- Foot of the right-hand tower in a moving gantry; it carries a lifting screw and two guide rods.
- Datum: the screw's axis, on the sole's underside.
- Below, rail carriages centred 44 ahead and behind, each with four M3 on 20 x 25.
- Screw bearing 10 x 26 x 8, top face at height 30; its lock nut, 16 across flats, is tightened from below. Its cover, on top: three M3 on a 35 circle, one of them straight outward.
- 16 mm rods 42 ahead and behind, ends at height 10.
- Belt clamp below, 30 ahead and 36 inward: two M4, 28 apart lengthwise, sliding 5; two more screws, 9 to each side, need a key from above.
- Tower plates: one 87.5 outward, with M5 at 44 ahead and 37 behind; one 66 ahead, with M5 at 49 and 74 outward; all at height 10. Buffer post M6, 33 inward.
- Walls: 56 inward; at the rear a round corner, radius 57, centred 16 behind and 52 outward.
- A stalled screw pushes 490 N either way. 30 a year.

Bearing, rods and carriages must agree in position, so one plate holds them all: phenolic laminate, 30 thick, 126 x 140, milled.

The bearing sits in a 26 mm seat from above, on a shoulder of 22 bore and 4 thick. Pushed down, 490 N on that 151 mm² ring is 3.2 MPa. Pushed up, the load goes to a cover on three M3 threads, 163 N each. Below the shoulder the bore opens to 25, for the lock nut's socket.

The rods stand 20 deep. The carriage screws are sunk to a floor of 12, so short M3 screws do. The belt clamp's screws run in slots with 5 of travel, and two 8.2 mm holes let a key through to its other screws.

Tower plates screw into the edges, with M5 threads 12 deep. The rear outer corner is rounded by 14 and clears the cabinet's corner by 6; left square, it would almost touch.

CAD program (FreeCAD, mm):

```python
"""Right sole."""

import math
import FreeCAD as App
import Part
from FreeCAD import Vector

UP = Vector(0, 0, 1)
DOWN = Vector(0, 0, -1)
FRONT = Vector(-1, 0, 0)
LEFT = Vector(0, 1, 0)
SIDES = (1, -1)  # left, right
PITCH = {2.5: 0.45, 3: 0.5, 4: 0.7, 5: 0.8, 6: 1.0, 8: 1.0, 10: 1.5}  # M8 has the fine pitch
CLEAR = {2.5: 2.9, 3: 3.4, 4: 4.5, 5: 5.5, 6: 6.6, 10: 11}
COUNTERBORE = {3: 6.5, 4: 8.2, 5: 10.2}
LEAD_IN = 0.5
BELT_PITCH = 5
BEARING_D, BEARING_W, BEARING_SHOULDER = 26, 8, 22  # 6000
ROD_D = 16
TOWER_Y = 412  # rails, screws and Z rods
SLIDER_X = 44
SLIDER_HOLES = (20, 25)
Y_BELT_Y = 376
HANGER_X = -30
HANGER_SCREW = 14
HANGER_SLIDE = BELT_PITCH
GRIP_SCREW = 9
SOLE_T = 30
SOLE_FLOOR = 12
TOWER_FRONT, TOWER_REAR, TOWER_IN, TOWER_OUT = -66, 60, -52.5, 87.5
UPRIGHT_REAR = 46
UPRIGHT_SCREW_X, UPRIGHT_SCREW_IN, WEB_SCREW_Y = (-44, 37), 10, (49, 74)
Z_ROD_X = 42
SOLE_SOCKET = 20
BUFFER_Y = -33
COVER_PCD = 35


def ring_of(pcd, count, first=0):
    angles = [math.radians(first + 360 * k / count) for k in range(count)]
    return [(pcd / 2 * math.cos(a), pcd / 2 * math.sin(a)) for a in angles]


def square_of(a, b=None):
    return [(i * a / 2, j * (b or a) / 2) for i in SIDES for j in SIDES]


def drill(part, points, out, d, depth):
    return part.cut([Part.makeCylinder(d / 2, depth, Vector(*p), out * -1) for p in points])


def cone(part, points, out, d, top):
    return part.cut([Part.makeCone(top / 2, d / 2, (top - d) / 2, Vector(*p), out * -1) for p in points])


def seat(part, points, out, d, depth):
    """A reamed or bored hole with its lead-in."""
    part = drill(part, points, out, d, depth)
    return cone(part, points, out, d, d + 2 * LEAD_IN)


def tap(part, points, out, d, depth):
    """A blind thread; its core hole runs three pitches further."""
    part = drill(part, points, out, d, depth)
    return drill(part, points, out, round(d - PITCH[d], 2), depth + 3 * PITCH[d])


def counterbore(part, points, out, d, depth, sunk):
    part = drill(part, points, out, CLEAR[d], depth)
    return drill(part, points, out, COUNTERBORE[d], sunk)


def slot(center, length, width, height):
    """A slot along X, length between the centres of its ends."""
    a = center - Vector(length / 2, 0, 0)
    b = center + Vector(length / 2, 0, 0)
    side = Vector(0, width / 2, 0)
    end = Vector(width / 2, 0, 0)
    outline = [
        Part.LineSegment(a - side, b - side),
        Part.Arc(b - side, b + end, b + side),
        Part.LineSegment(b + side, a + side),
        Part.Arc(a + side, a - end, a - side),
    ]
    wire = Part.Wire([g.toShape() for g in outline])
    return Part.Face(wire).extrude(Vector(0, 0, height))


GRIP_SCREWS = [(0, s * GRIP_SCREW) for s in SIDES]
SLIDER_SCREWS = [(s * SLIDER_X + x, y) for s in SIDES for x, y in square_of(*SLIDER_HOLES)]
HANGER_SCREWS = [(HANGER_X + s * HANGER_SCREW, Y_BELT_Y - TOWER_Y) for s in SIDES]
COVER_SCREWS = ring_of(COVER_PCD, 3, 90)
Z_RODS = [(s * Z_ROD_X, 0) for s in SIDES]


def tower_plate(thickness, screw_z):
    """The sole's outline, with the threads for the tower plates: the upright outside, the web in front."""
    plate = Part.makeBox(TOWER_REAR - TOWER_FRONT, TOWER_OUT - TOWER_IN, thickness, Vector(TOWER_FRONT, TOWER_IN, 0))
    corner = Vector(TOWER_REAR, TOWER_OUT, thickness / 2)
    edges = [e for e in plate.Edges if (e.CenterOfMass - corner).Length < 0.001]
    plate = plate.makeFillet(TOWER_REAR - UPRIGHT_REAR, edges)
    plate = tap(plate, [(x, TOWER_OUT, screw_z) for x in UPRIGHT_SCREW_X], LEFT, 5, 12)
    plate = tap(plate, [(TOWER_FRONT, y, screw_z) for y in WEB_SCREW_Y], FRONT, 5, 12)
    return plate


def make_left_sole():
    sole = tower_plate(SOLE_T, UPRIGHT_SCREW_IN)
    sole = drill(sole, [(0, 0, SOLE_T)], UP, BEARING_SHOULDER, SOLE_T)
    sole = drill(sole, [(0, 0, 0)], DOWN, 25, SOLE_T - BEARING_W - 4)  # room for the lock nut's socket
    sole = seat(sole, [(0, 0, SOLE_T)], UP, BEARING_D, BEARING_W)
    sole = seat(sole, [(x, y, SOLE_T) for x, y in Z_RODS], UP, ROD_D, SOLE_SOCKET)
    sole = counterbore(sole, [(x, y, SOLE_T) for x, y in SLIDER_SCREWS], UP, 3, SOLE_T, SOLE_T - SOLE_FLOOR)
    for width, floor in ((CLEAR[4], 0), (10, SOLE_FLOOR)):  # slots for the hanger's screws and their washers
        sole = sole.cut([slot(Vector(x, y, floor), HANGER_SLIDE, width, SOLE_T) for x, y in HANGER_SCREWS])
    sole = drill(sole, [(HANGER_X, Y_BELT_Y - TOWER_Y + y, SOLE_T) for _, y in GRIP_SCREWS], UP, COUNTERBORE[4], SOLE_T)  # a key reaches the grip's screws
    sole = tap(sole, [(x, y, SOLE_T) for x, y in COVER_SCREWS], UP, 3, 9)
    sole = tap(sole, [(0, BUFFER_Y, SOLE_T)], UP, 6, 14)
    return sole.removeSplitter()


result = make_left_sole().mirror(Vector(0, 0, 0), Vector(0, 1, 0))
Part.show(result)
```
